A racing drone carries its battery, 35 x 75 mm, strapped under a flat plate from which screw heads stand out. The heads are 5.7 mm across and 1.65 mm high. From the plate's centre they lie at (±15.25, ±15.25), (±15, -30), (±10, 30), (±20.3, -36.1) and (±20.2, 34.0). Something must keep the pack off them, stop it from rocking or sliding, and stay on the plate when the pack is changed in wet grass. The league needs 500 a year.

A punctured pack is the danger, so the cushion must stay thicker than the heads even when the strap squeezes it. I take 3 mm rubber, which leaves 1.35 mm over the heads before it is squeezed. Rubber also grips the pack, and an adhesive back holds the pad to the plate.

A plain strip down the middle would let the pack rock onto the outer heads. So the outline is a rough X: lobes reach between the heads to the pack's ends and sides, about 39 mm wide and 75 mm long overall. They keep about 0.5 mm from the nearest heads. The middle narrows to 14 mm.

The shape is flat, with one thickness and rounded corners, so a single die cuts it from sheet.

The model, in build123d:

```python
"""Battery pad."""

import math
from build123d import *

PAD_T = 3  # keeps the battery off the screw heads when the strap squeezes it
PAD_OUTLINE = [(0, -26, 3), (7, -32.2, 8), (15.2, -38.6, 1.2), (17.2, -35, 1.2), (11.6, -32.6, 3), (11.6, -26.4, 3), (19, -26.4, 1.5), (17.4, -19, 1.5), (7, -19, 4),
               (7, 19, 4), (17.8, 19, 1.5), (19.6, 29, 2), (16.7, 31.2, 3), (16.7, 38.2, 1), (13.4, 35, 1.5), (13.4, 26.6, 3.2), (6.6, 26.6, 3.2), (6.6, 33.6, 1), (2.5, 29, 3)]


def symmetric(half):
    """The corners of a whole outline from those of its right half."""
    return half + [(-x, y, r) for x, y, r in reversed(half) if x]


def outline(corners):
    """A face bounded by straight lines from corner to corner, each corner rounded by its own radius."""
    bends = []
    for before, (x, y, r), after in zip(corners[-1:] + corners[:-1], corners, corners[1:] + corners[:1]):
        at = Vector(x, y)
        a, b = (Vector(before[:2]) - at).normalized(), (Vector(after[:2]) - at).normalized()
        half = math.acos(a.dot(b)) / 2
        bends.append((at + a * (r / math.tan(half)), at + (a + b).normalized() * (r / math.sin(half) - r), at + b * (r / math.tan(half))))
    edges = []
    for (start, middle, end), following in zip(bends, bends[1:] + bends[:1]):
        if (end - start).length > 1e-6:
            edges.append(Edge.make_three_point_arc(start, middle, end))
        if (following[0] - end).length > 1e-6:
            edges.append(Edge.make_line(end, following[0]))
    face = Face(Wire(edges))
    return face if face.normal_at().Z > 0 else -face


with BuildPart() as part:
    with BuildSketch():
        add(outline(symmetric(PAD_OUTLINE)))
    extrude(amount=PAD_T)

result = part.part
```
